An inductive sensor has to see when a gripper jaw reaches the end of its travel. This small piece rides in the jaw and trips it. Datum: the axis of the channel in the jaw's underside.

The channel is 8 mm wide, with a round roof of 4 mm radius, and open below. The jaw's underside lies 3.96 below the axis. Beneath it the body has a track 10 wide whose floor is 5.2 below the axis. The 8 mm sensor looks up from 5.8 below and should have a gap of 1 mm.

An M4 cap screw along the axis sets the piece against a 5.5 mm spring at its other end, over 6 mm. An M4 grub screw then clamps it from the side at axis height, 13 in from the channel's open end. One jaw signals open and another closed, with the piece turned end for end. Spring, piece and screw head share 34.5 mm of channel. 600 a year; greasy surroundings.

The sensor needs metal 1 mm from its face, so a pad reaches 4.8 mm below the axis. That also keeps it 0.4 mm off the track's floor. The pad is only 6 mm long and sits at one end; turning the piece round puts it at the inner or outer end of the channel, for the open or the closed signal.

The rest of the body stops 3.2 mm below the axis, inside the jaw's underside, and leaves 1 mm of steel under the 4.3 mm bore for the adjusting screw. It is 20 mm long, so the side screw finds it at every setting. The top is round and 7.8 mm wide, an easy slide in the channel.

Steel gives an inductive sensor its full range, and 11SMnPb30 mills cleanly at this size. The piece is milled standing on its pad end, turned over and faced, then tumbled and nickel plated against rust.

The model, in build123d:

```python
"""Trip dog. Lies along z, with the pad that the sensor reads at z = 0, toward -y."""

from math import radians, tan
from build123d import *

DRILL_POINT = 118
DOG_W, DOG_L, DOG_BORE = 7.8, 20, 4.3
DOG_BELLY, DOG_PAD, DOG_PAD_L = 3.2, 4.8, 6  # below the screw's axis


def from_above(x, y, z):
    return Location((x, y, z))


def turned(profile):
    """The solid that a closed list of (radius, z) sweeps about z."""
    with BuildPart() as body:
        with BuildSketch(Plane.XZ):
            with BuildLine():
                Polyline(*profile, close=True)
            make_face()
        revolve(axis=Axis.Z)
    return body.part


def point_length(d):
    return d / 2 / tan(radians(DRILL_POINT / 2))


def hole(d, depth, lead=0, flat=False):
    """A hole down from z = 0, with a chamfer at its mouth and the drill's point or a flat floor."""
    mouth = [(d / 2 + lead, 0), (d / 2, -lead)] if lead else [(d / 2, 0)]
    return turned([(0, 0), *mouth, (d / 2, -depth), (0, -depth - (0 if flat else point_length(d)))])


def dog_section(below):
    with BuildSketch() as section:
        Circle(DOG_W / 2)
        split(bisect_by=Plane.XZ, keep=Keep.BOTTOM)
        Rectangle(DOG_W, below, align=(Align.CENTER, Align.MAX))
    return section.sketch


with BuildPart() as dog:
    extrude(dog_section(DOG_PAD), DOG_PAD_L, dir=(0, 0, 1))
    extrude(dog_section(DOG_BELLY), DOG_L, dir=(0, 0, 1))
    with Locations(from_above(0, 0, DOG_L)):
        add(hole(DOG_BORE, DOG_L), mode=Mode.SUBTRACT)

result = dog.part
```
